Pressed into aluminium, copper or brass tube with up to 2 kN, this wheel parts walls of up to 2.5 mm without chips as a hand tool is swung round the tube. It turns on a fixed pin, 3.96 mm thick, in a fork whose slot is 6.1 mm wide; from the pin's axis the fork ends 7 mm toward the tube, the slot's floor is 11 mm behind, and the nearest roller comes to 12.7 mm. Each tool holds one in use and one spare, which sits on a 3.8 mm post, so 20,000 are needed a year.

The edge has to stay sharp under 2 kN, so the wheel is bearing steel 100Cr6 at 60 HRC, blackened and kept oiled.

A diameter of 20 mm puts the edge 3 mm beyond the fork, enough for a 2.5 mm wall, and leaves 1 mm to the slot's floor. The bevels run back 3.5 mm from the edge and meet at about 41°, so only the wedge enters the wall.

The disc is 2.6 mm thick. Its hub widens to 6 mm, which keeps the wheel upright in the slot with 0.1 mm of play and spreads the load on the pin: 2000 / (6 x 4) = 83 MPa. A 0.6 mm radius joins the two.

It is turned with a land on the edge, as a finished edge would burn or crack in hardening. The 4 mm bore, hub faces and bevels are ground afterwards.

CAD program (FreeCAD, mm):

```python
"""Cutting wheel."""

import math

import FreeCAD as App
import Part
from FreeCAD import Vector

ROOT_R = 0.6
WHEEL_D = 20
WHEEL_HUB_D = 8
WHEEL_W = 6
WHEEL_DISC = 2.6
WHEEL_BEVEL_D = 13
WHEEL_BORE = 4

axis_bottom = Vector(0, 0, 0)
rim = Vector(WHEEL_D / 2, 0, 0)
bevel = Vector(WHEEL_BEVEL_D / 2, 0, WHEEL_DISC / 2)
root_start = Vector(WHEEL_HUB_D / 2 + ROOT_R, 0, WHEEL_DISC / 2)
root_end = Vector(WHEEL_HUB_D / 2, 0, WHEEL_DISC / 2 + ROOT_R)
hub_top = Vector(WHEEL_HUB_D / 2, 0, WHEEL_W / 2)
axis_top = Vector(0, 0, WHEEL_W / 2)

root_offset = ROOT_R * (1 - math.sqrt(0.5))
root_mid = Vector(WHEEL_HUB_D / 2 + root_offset, 0, WHEEL_DISC / 2 + root_offset)

profile = Part.Wire([
    Part.LineSegment(axis_bottom, rim).toShape(),
    Part.LineSegment(rim, bevel).toShape(),
    Part.LineSegment(bevel, root_start).toShape(),
    Part.Arc(root_start, root_mid, root_end).toShape(),
    Part.LineSegment(root_end, hub_top).toShape(),
    Part.LineSegment(hub_top, axis_top).toShape(),
    Part.LineSegment(axis_top, axis_bottom).toShape(),
])

half = Part.Face(profile).revolve(Vector(0, 0, 0), Vector(0, 0, 1), 360)
wheel = half.fuse(half.mirror(Vector(0, 0, 0), Vector(0, 0, 1))).removeSplitter()

bore = Part.makeCylinder(WHEEL_BORE / 2, WHEEL_W + 2, Vector(0, 0, -WHEEL_W / 2 - 1))
wheel = wheel.cut(bore)

result = wheel
Part.show(result)
```
